We need the fixed cable passage up the middle of a robot's base joint. Heights are from the underside of the base's deck, upward.

- Deck: a 72 mm recess up to height 5, with three M4 threads in its roof on a 61 mm circle. Just above lies an O-ring groove 53.2 mm across for 2 mm cord, then a 51 mm bore.
- From 24 to 114, a reducer sleeve and gear spin round the passage at up to 800 rpm. Their smallest bore is 54 mm.
- From 140 to 148, a lip seal for a 50 mm shaft sits in the turret, which swings ±170°.
- At the top, a push-in grommet for a 44 mm bore, 10 mm deep, guards the cables.

Grease is outside, cables are inside. The only load is the cables' light pull. We build 400 a year.

The passage has to keep grease off the cables and give the lip seal a round, hard track. I turn it from 6061-T6, 50 mm outside for the seal and 44 mm inside for the grommet. That leaves a 3 mm wall and 2 mm of air to the spinning sleeve.

The foot is a flange of 71.97 × 5 mm. It centres the tube in the recess, ends flush with the deck's underside and closes the O-ring groove from below. Three 4.5 mm holes take the screws.

The tube is 156 mm long, so it stands 8 mm past the seal. The lip has to slide over that end, and a plain 1 mm chamfer can cut it: it is 45° steep and leaves the end 48 mm across, where a lip seal on a 50 mm shaft wants 46.5 mm or less and a slope of 15 to 30°. So the end has a chamfer 5 mm long at 20° to the axis, down to 46.4 mm. The track keeps its full 50 mm for 3 mm past the seal, so the lip never runs near the chamfer. The bore's chamfer at that end is only 0.3 mm, which leaves 0.9 mm of end face. Bare aluminium would wear under the lip, so the tube is hard anodised, 30 µm. Half of that grows outward, 0.03 mm on a diameter, which would use up all the flange's play. The sizes here are therefore those after anodising, and flange and track are turned 0.03 mm smaller. The track and its long chamfer are then polished to Ra 0.2 to 0.8 µm without spiral marks, as a rough one wears the lip and a spiral carries grease past it.

The model, in FreeCAD:

```python
"""Cable tube."""

import math
import FreeCAD as App
import Part
from FreeCAD import Vector


def polar(r, angle):
    return r * math.cos(math.radians(angle)), r * math.sin(math.radians(angle))


def ring(d, count, first=0):
    return [polar(d / 2, first + 360 * k / count) for k in range(count)]


CLEARANCE = {3: 3.4, 4: 4.5, 5: 5.5, 6: 6.6, 8: 9, 10: 11, 12: 13.5}

SEAL_LEAD_IN = (5, 20)  # the lip slides on over it: length, and degrees to the axis
CHAMFER, END_CHAMFER = 1, 0.3  # on the flange and in the bore's lower end; in the bore's upper end
PLAY = 0.03  # off a pilot
TUBE_D, TUBE_BORE, TUBE_FLANGE, TUBE_LONG = 50, 44, (72, 5), 156
# Cap screws are class 12.9, zinc flake; all without a lock nut go in with thread locker.
TUBE_SCREWS = (4, ring(61, 3))  # M4 x 12, evenly spaced, the first on +x


def steps(outside, inside):
    """Half the section of a turned piece from its steps (diameter, from, to)."""
    points = [Vector(d / 2, 0, z) for d, *zs in outside for z in zs]
    points += [Vector(d / 2, 0, z) for d, *zs in inside for z in zs][::-1]
    return Part.Face(Part.makePolygon(points + points[:1]))


flange, high = TUBE_FLANGE[0] - PLAY, TUBE_FLANGE[1]
lead, slope = SEAL_LEAD_IN
tip = TUBE_D - 2 * lead * math.tan(math.radians(slope))
section = steps(
    [(flange - 2 * CHAMFER, 0), (flange, CHAMFER, high - CHAMFER), (flange - 2 * CHAMFER, high), (TUBE_D, high, TUBE_LONG - lead), (tip, TUBE_LONG)],
    [(TUBE_BORE + 2 * CHAMFER, 0), (TUBE_BORE, CHAMFER, TUBE_LONG - END_CHAMFER), (TUBE_BORE + 2 * END_CHAMFER, TUBE_LONG)],
)
tube = section.revolve(Vector(0, 0, 0), Vector(0, 0, 1), 360)

# Clearance holes through the flange
d, spots = TUBE_SCREWS
for x, y in spots:
    tube = tube.cut(Part.makeCylinder(CLEARANCE[d] / 2, high + 2, Vector(x, y, -1)))

result = tube
Part.show(result)
```
